At the beam's end a belt turns on an idler whose 15 mm axle lies across it. A block at each end must hold the axle level and let it move along the beam to tension the belt.

Dimensions run from the beam's end face and up from its milled seat. The axle sits 48 mm in and 27.5 mm up, with 12 mm of adjustment each way. An M6 screw comes in from the end at axle height and pulls each axle end outward with up to 600 N. Its head bears on an end plate against the beam's end face. On one side, a buffer, 30 mm long with an M6 stud of 7 mm, must present its face 195 mm in and 41 mm up. It may be hit with 1 kN. The seat is free for 175 mm, where a guide rail starts, and is 23 mm wide. Make 120 a year.

One bar of 6061-T6, 165 x 20 x 52 mm, does both jobs. Its length follows from the buffer: 195 - 30 = 165 mm, which stops 10 mm short of the rail. Its outer end touches the end plate, so the tension screw's pull presses that plate onto the block and goes through it to its bolts.

The axle slides in a slot 15.2 mm wide, with 24 mm between its end centres. A 6.6 mm hole leads the tension screw in from the end.

Two M6 bolts go down through the full height at 90 and 140 mm, clear of the slot. At 6 kN each and a friction of 0.15 they hold 1.8 kN, more than the buffer's 1 kN, and that blow also pushes the block against the end plate. The buffer's M6 thread is 9 mm deep.

All features are plain holes and a slot, so milling from bar suits 120 pieces. Both sides use the same block, and the spare buffer thread costs little.

CAD program (build123d, mm):

```python
"""Idler block."""

import math
from build123d import *

def grid(us, vs):
    return [(u, v) for u in us for v in vs]


def pair(half, middle=0):
    return (middle - half, middle + half)


G18, G14, G38, G12, G34 = 9.73, 13.16, 16.66, 20.96, 26.44  # pipe threads G1/8 to G3/4
PITCH = {3: 0.5, 4: 0.7, 5: 0.8, 6: 1, 8: 1.25, 10: 1.5, 12: 1.75, 16: 2, 20: 1.5, 36: 1.5,
         G18: 0.907, G14: 1.337, G38: 1.337, G12: 1.814, G34: 1.814}
CLEAR = {3: 3.4, 4: 4.5, 5: 5.5, 6: 6.6, 8: 9, 10: 11}
GUIDE = {20: (17.5, 60, 5, 8.5, 44, 77.5, 30, 4.6, 32, 36, 7),
         15: (15, 60, 4, 5.3, 34, 61.4, 28, 4.3, 26, 26, 6),
         12: (8, 25, 3, 4.5, 27, 45.4, 13, 3, 20, 20, 4)}
HTD = {5: (0.57, 1.7), 3: (0.38, 1.2)}  # belt pitch: pitch line above the tips, thickness of the back


def tip_radius(teeth, pitch):
    return teeth * pitch / (2 * math.pi) - HTD[pitch][0]


X_ENDS = (60, 2720)
X_SEAT = 82
X_TABLE_Z = (X_SEAT + GUIDE[20][6], X_SEAT + GUIDE[20][6] + 16)
X_TEETH = 24
X_PULLEY_R = tip_radius(X_TEETH, 5)
X_AXIS_Z = X_TABLE_Z[1] - X_PULLEY_R
X_IDLER = 108
PEDESTAL_T, PEDESTAL_H, IDLER_BLOCK_L = 20, 52, 165
IDLER_SCREW_X = (90, 140)
X_BUFFER_Z = 123
AIM = {"+z": Rot(0, 0, 0), "-z": Rot(180, 0, 0), "+x": Rot(0, 90, 0), "-x": Rot(0, -90, 0), "+y": Rot(-90, 0, 0), "-y": Rot(90, 0, 0)}
CUT, MIDDLE = Mode.SUBTRACT, [(0, 0)]


def point(axis, level, at):
    place = list(at)
    place.insert("xyz".index(axis[-1]), level)
    return tuple(place)


def block(x, y, z, mode=Mode.ADD):
    with Locations(tuple(sum(span) / 2 for span in (x, y, z))):
        Box(*(abs(b - a) for a, b in (x, y, z)), mode=mode)


def rod(d, span, axis="z", at=MIDDLE, mode=Mode.ADD):
    with Locations(*[Pos(point(axis, sum(span) / 2, p)) * AIM["+" + axis] for p in at]):
        Cylinder(d / 2, abs(span[1] - span[0]), mode=mode)


def bore(d, span, axis="z", at=MIDDLE):
    rod(d, span, axis, at, CUT)


def tapped(size, face, depth, axis="z", at=MIDDLE):
    """A blind thread from face, with the tap drill running on under it."""
    drill = round(size - PITCH[size], 1)
    bore(size, (face, face + depth), axis, at)
    bore(drill, (face, face + depth + math.copysign(2.5 * PITCH[size], depth)), axis, at)


def outline(corners):
    """A sketch through corners (u, v), or (u, v, radius) where they are rounded."""
    with BuildSketch() as sketch:
        with BuildLine():
            Polyline(*[c[:2] for c in corners], close=True)
        make_face()
        for u, v, radius in (c for c in corners if len(c) > 2 and c[2]):
            fillet(sketch.vertices().sort_by_distance((u, v, 0))[0], radius)
    return sketch.sketch


def prism(section, span, axis="z", mode=Mode.ADD):
    low, high = sorted(span)
    plane = {"x": Plane.YZ.offset(low), "y": Plane.XZ.offset(-low), "z": Plane.XY.offset(low)}[axis]
    sketch = outline(section) if isinstance(section, list) else section
    extrude(plane * sketch, high - low, dir=point(axis, 1, (0, 0)), mode=mode)


def slot(width, a, b, span, axis="z"):
    with BuildSketch() as sketch:
        SlotCenterPoint(((a[0] + b[0]) / 2, (a[1] + b[1]) / 2), b, width)
    prism(sketch.sketch, span, axis, CUT)


z, axle = X_AXIS_Z - X_SEAT, X_IDLER - X_ENDS[0]
with BuildPart() as pedestal:
    block((0, IDLER_BLOCK_L), pair(PEDESTAL_T / 2), (0, PEDESTAL_H))
    slot(15.2, (axle - 12, z), (axle + 12, z), pair(PEDESTAL_T), "y")
    bore(CLEAR[6], (0, axle), "x", [(0, z)])
    bore(CLEAR[6], (0, PEDESTAL_H), at=grid(IDLER_SCREW_X, [0]))
    tapped(6, IDLER_BLOCK_L, -9, "x", [(0, X_BUFFER_Z - X_SEAT)])

result = pedestal.part
```
